Armour wraps the front and both sides of a toy robot's left knee. It is split lengthwise, and this is the half towards the other leg. Positions are (y backwards, z above the floor); depths count inward from the split.

- Leg: a round pad, 17 mm across, at depth 17.9 about the knee's centre (−1.5, 109), with a 26 mm flat round it at 17.6. Holes of 3.2 mm for location at (−5.5, 113) and (−5.5, 105). The leg's own screw, sunk at (0.4, 109), is driven before the guard goes on. Up to z 123 the leg's front reaches y −34 at most.
- Outer half: a boss at (−32, 96) with a 4 mm spigot, 1.2 high, for a 2.3 × 8 screw. No screw may show from the front or the outer side.
- The knee is fixed, so nothing moves; knocks in play only.
- Stay within depth 30, clear of the other leg.
- 100,000 a year.

With no working load, looks and quick fitting decide. The half is moulded in grey ABS, so it needs no paint, with walls of 1.6 mm that open straight from the split.

The shell passes in front of the leg and carries a round knee cap, 25.4 mm across, on its side. The cap's rim ends at depth 18.0, 0.4 mm clear of the leg's flat, so scatter in the leg can't hold the two halves apart at the front. It is hollowed to clear the pad. Two 3 mm pegs reach 3 mm below the rim into the leg's holes and fix the guard's height and angle.

One screw then closes the pair. Its head sits in a 5 mm well on this inner side, out of sight, and a recess takes the other half's spigot. The cap has a 5 mm opening at its centre, which does no work: the leg's screw is already in, and stands 1.9 mm off the opening's middle, too far for a driver to pass. The opening must be left out, which closes the cap 2.4 mm thick there. Three raised bars and a ridge are styling, and they lean with the mould's opening.

CAD program (CadQuery, mm):

```python
"""Left knee guard inner.

The outlines are drawn in the brief's y and z and mirrored at the end: in the result X is -y (forwards), Y is z and Z is the depth from the split.
"""

import math
import cadquery as cq

WALL = 1.6
DRAFT, PIN_DRAFT, SHUT_OFF = 1.5, 0.7, 3  # of walls, of pins, and where the mould's halves shut on each other, as beside an opening
PLAY = 0.2  # on the diameter of a running fit
PEG_D = 3.0
CLEAR_D, WELL_D, TUBE_D = 2.6, 5.0, 7.6
SPIGOT_D, SPIGOT_H = 4.0, 1.2  # each screw boss locates in the tube of the other half
SCREW_SEAT = SPIGOT_H + 0.1 + WALL
KNEE = (-1.5, 109)
GUARD = ((81.5, -28, -18, 8, 3, 4, 2, 2), (86, -36.5, -10, 13, 7, 7, 2, 2), (92, -41.5, 2, 18.5, 12, 9, 2, 2), (99, -44.3, 4, 20, 13, 10, 2, 2), (111, -44.8, 4, 20, 12, 10, 2, 2), (121, -41.5, 4, 19.5, 10, 10, 2, 2))
GUARD_PEGS, GUARD_SEAT = [(-5.5, 113), (-5.5, 105)], 18
KNEE_CAP_D, KNEE_CAP_H = 25.4, 22.6
GUARD_OUTLINE = [(-50, 125), (-39.5, 120.6), (-34.5, 114), (-29, 111), (-6, 111), (-6, 97), (-11, 95), (-21, 91.5), (-24.5, 81), (-24.5, 78), (-50, 78)]
GUARD_SCREW = (-32, 96)
GUARD_RIDGE = [(-37.6, 92.4), (-32.6, 87.4), (-26, 87.8), (-26, 90.2), (-31.6, 90), (-36, 94.2)]


def tan(angle):
    return math.tan(math.radians(angle))


def polar(r, angle, about=(0, 0)):
    return about[0] + r * math.cos(math.radians(angle)), about[1] + r * math.sin(math.radians(angle))


def inset(points, by):
    """The polygon with all its sides moved in."""
    pairs = list(zip(points, [*points[1:], points[0]]))
    way = math.copysign(1, sum(a[0] * b[1] - a[1] * b[0] for a, b in pairs))
    normals = [cq.Vector(a[1] - b[1], b[0] - a[0]).normalized() * way for a, b in pairs]
    moved = [cq.Vector(*p) + (m + n) * (by / (1 + m.dot(n))) for p, m, n in zip(points, [normals[-1], *normals], normals)]
    return [(p.x, p.y) for p in moved]


def prism(points, h0, h1, draft, at):
    """A drafted prism with this outline at height `at`; a positive draft narrows it upward."""
    return (
        cq.Workplane("XY", origin=(0, 0, h0))
        .polyline(inset(points, (h0 - at) * tan(draft))).close()
        .workplane(offset=h1 - h0)
        .polyline(inset(points, (h1 - at) * tan(draft))).close()
        .loft(ruled=True)
    )


def turned(profile, place):
    """The (r, z) profile revolved about the upright axis through a place."""
    return cq.Workplane("XZ", origin=(*place, 0)).polyline(profile).close().revolve(360, (0, 0, 0), (0, 1, 0))


def post(place, d, h0, h1, draft=0.0, at=None):
    """A round post, d across at height `at`; a positive draft narrows it upward."""
    r0, r1 = (d / 2 - (h - (h0 if at is None else at)) * tan(draft) for h in (h0, h1))
    return turned([(0, h0), (r0, h0), (r1, h1), (0, h1)], place)


def oval(place, length, width, h0, h1, draft, angle, at):
    """A post with round ends, its length along u unless turned."""
    in0, in1 = (2 * (h - at) * tan(draft) for h in (h0, h1))
    return (
        cq.Workplane("XY", origin=(*place, h0))
        .slot2D(length - in0, width - in0, angle)
        .workplane(offset=h1 - h0)
        .slot2D(length - in1, width - in1, angle)
        .loft(ruled=True)
    )


def row_at(rows, v):
    """The section at v, on curves through the rows that never overshoot them."""
    k = min(max(sum(r[0] <= v for r in rows) - 1, 0), len(rows) - 2)
    rates = [[(q - p) / (b[0] - a[0]) for p, q in zip(a, b)] for a, b in zip(rows, rows[1:])]
    slopes = [rates[0], *([2 * p * q / (p + q) if p * q > 0 else 0 for p, q in zip(a, b)] for a, b in zip(rates, rates[1:])), rates[-1]]
    step = rows[k + 1][0] - rows[k][0]
    t = (v - rows[k][0]) / step
    if not 0 <= t <= 1:
        return [a + (b - a) * t for a, b in zip(rows[k], rows[k + 1])]
    return [(1 + 2 * t) * (1 - t) ** 2 * a + t * (1 - t) ** 2 * step * p + t * t * (3 - 2 * t) * b + t * t * (t - 1) * step * q
            for a, b, p, q in zip(rows[k], rows[k + 1], slopes[k], slopes[k + 1])]


def section(row, soft, drafts, leans, base, tilt):
    """Flank, bevel, crown, bevel and flank as five arcs. soft: towards 0 they flatten, 1 blends them."""
    v, u0, u1, h, a0, d0, a1, d1 = row
    in0, in1 = (min((h - d - base) * tan(draft + lean), 0.6 * a) for d, a, draft, lean in zip((d0, d1), (a0, a1), drafts, leans))
    corners = [cq.Vector(*p) for p in ((u0, base), (u0 + in0, h - d0), (u0 + a0, h), (u1 - a1, h), (u1 - in1, h - d1), (u1, base))]
    sides = [b - a for a, b in zip(corners, corners[1:])]
    heads = [math.atan2(s.y, s.x) for s in sides]
    turns = [max(a - b, 0.02) * soft for a, b in zip(heads, heads[1:])]
    shares = [0.15, 0.65, 0.35, 0.85]
    starts = [max(math.radians(90 - drafts[0]) - heads[0], 0.003), *(t * (1 - s) for t, s in zip(turns, shares))]
    ends = [*(t * s for t, s in zip(turns, shares)), max(heads[-1] + math.radians(90 - drafts[1]), 0.003)]
    arcs = []
    for a, side, head, p, q in zip(corners, sides, heads, starts, ends):
        p, q = min(p, 3 * q), min(q, 3 * p)
        reach = side.Length * math.sin(q) / math.sin(p + q)
        arcs.append([a, a + cq.Vector(math.cos(head + p), math.sin(head + p)) * reach, a + side])
    crown = max((1 - t) ** 2 * arcs[2][0].y + 2 * t * (1 - t) * arcs[2][1].y + t * t * arcs[2][2].y for t in (0, 0.25, 0.5))

    def place(p):
        z = base + (p.y - base) * (h - base) / (crown - base)
        return cq.Vector(p.x, v + z * tilt, z)

    arcs = [[place(p) for p in arc] for arc in arcs]
    return cq.Wire.assembleEdges([*(cq.Edge.makeBezier(arc) for arc in arcs), cq.Edge.makeLine(arcs[-1][-1], arcs[0][0])])


def skin(rows, wall, soft, leans, past):
    """Half a limb, lofted through its rows. A wall gives the room inside it.
    past: how far the room runs out of each end."""
    v0, v1 = rows[0][0] + (-past[0] or wall), rows[-1][0] - (-past[1] or wall)
    steps = [k / 15 for k in range(16)]
    stations = [v0 + (v1 - v0) * (t - 0.09 * math.sin(2 * math.pi * t)) for t in steps]
    wires = []
    for v in stations:
        row, reach = row_at(rows, v), 1.5
        slopes = [min(math.hypot(1, (b - a) / (2 * reach)), 2.2) for a, b in zip(row_at(rows, v - reach)[1:4], row_at(rows, v + reach)[1:4])]
        u0, u1, h = row[1] + wall * slopes[0], row[2] - wall * slopes[1], row[3] - wall * slopes[2]
        wide, high = (u1 - u0) / (row[2] - row[1]), h / row[3]
        row = (v, u0, u1, h, row[4] * wide, row[5] * high, row[6] * wide, row[7] * high)
        tilt = tan(DRAFT) * (1 - 2 * (v - v0) / (v1 - v0))
        wires.append(section(row, soft, [DRAFT * s for s in slopes[:2]], leans, -1 if wall > 0 else 0, tilt))
    return cq.Workplane(obj=cq.Solid.makeLoft(wires))


def tube(place):
    return post(place, TUBE_D, -2, 50, -PIN_DRAFT, 0)


def well(place):
    return post(place, WELL_D, SCREW_SEAT, 50, -PIN_DRAFT)


def screw_way(place):
    """The recess for the other half's spigot and the screw's clearance hole."""
    r = (SPIGOT_D + PLAY) / 2
    return turned([(0, -3), (r, -3), (r, SPIGOT_H + 0.1), (CLEAR_D / 2, SPIGOT_H + 0.1), (CLEAR_D / 2, SCREW_SEAT + 0.5), (0, SCREW_SEAT + 0.5)], place)


def peg(place, h0, h1, d=PEG_D, length=4):
    """A peg with a lead-in at its lower end, d across at its root."""
    r0, r1 = (d / 2 + (h - h0 - length) * tan(PIN_DRAFT) for h in (h0, h1))
    return turned([(0, h0), (r0 - 0.3, h0), (r0, h0 + 0.3), (r1, h1), (0, h1)], place)


def guard(wall=0.0):
    return skin(GUARD, wall, 0.35, (6, 1), past=(0, 2 * bool(wall)))


def under_knee_cap():
    """The block of the core that forms the cap's underside."""
    return [polar(KNEE_CAP_D / 2 + 0.8, 15 + 30 * k, KNEE) for k in range(12)]


def guard_outside():
    r, h = KNEE_CAP_D / 2, KNEE_CAP_H
    limb = guard()
    cap = turned([(0, GUARD_SEAT - 1), (r + 0.1, GUARD_SEAT - 1), (r, h - 2), (r - 2.6, h), (7.4, h), (6.6, h - 0.8), (4.6, h - 0.8), (3.8, h), (0, h)], KNEE)
    body = (
        limb.intersect(prism(GUARD_OUTLINE, -1, 25, 1, 10))
        .union(prism(under_knee_cap(), 0, GUARD_SEAT - 0.02, SHUT_OFF, GUARD_SEAT), clean=False)
        .union(cap, clean=False)
    )
    for k in range(3):
        body = body.union(oval((-20.5, 98.6 + 4.2 * k), 13, 2.6, 19, 21, 12, 12, 20), clean=False)
    # armour that follows the body, 1.2 higher
    ridge = limb.translate((0, 0, 1.2)).intersect(prism(GUARD_RIDGE, 7, 21, 2, 14))
    return body.union(ridge, clean=False).cut(well(GUARD_SCREW), clean=False)


def guard_inside():
    body = (
        guard(WALL)
        .union(prism(inset(under_knee_cap(), -0.1), -1.5, GUARD_SEAT, SHUT_OFF, GUARD_SEAT), clean=False)
        .union(post(KNEE, KNEE_CAP_D - 4, 10, KNEE_CAP_H - 2.4), clean=False)
        .union(prism([(-26.8, 78), (-10, 78), (-10, 96.8), (-26.8, 96.8)], -1.5, 9, SHUT_OFF, 9), clean=False)
    )
    for p in GUARD_PEGS:
        body = body.cut(peg(p, GUARD_SEAT - 3, 25), clean=False)
    return (
        body.cut(tube(GUARD_SCREW), clean=False)
        .union(screw_way(GUARD_SCREW), clean=False)
        .union(post(KNEE, WELL_D, GUARD_SEAT, 25), clean=False)  # the opening at the cap's centre; the leg's screw lies 1.9 mm further back, out of line with it
    )


piece = guard_outside().cut(guard_inside(), clean=False)

result = piece.mirror("YZ")
```
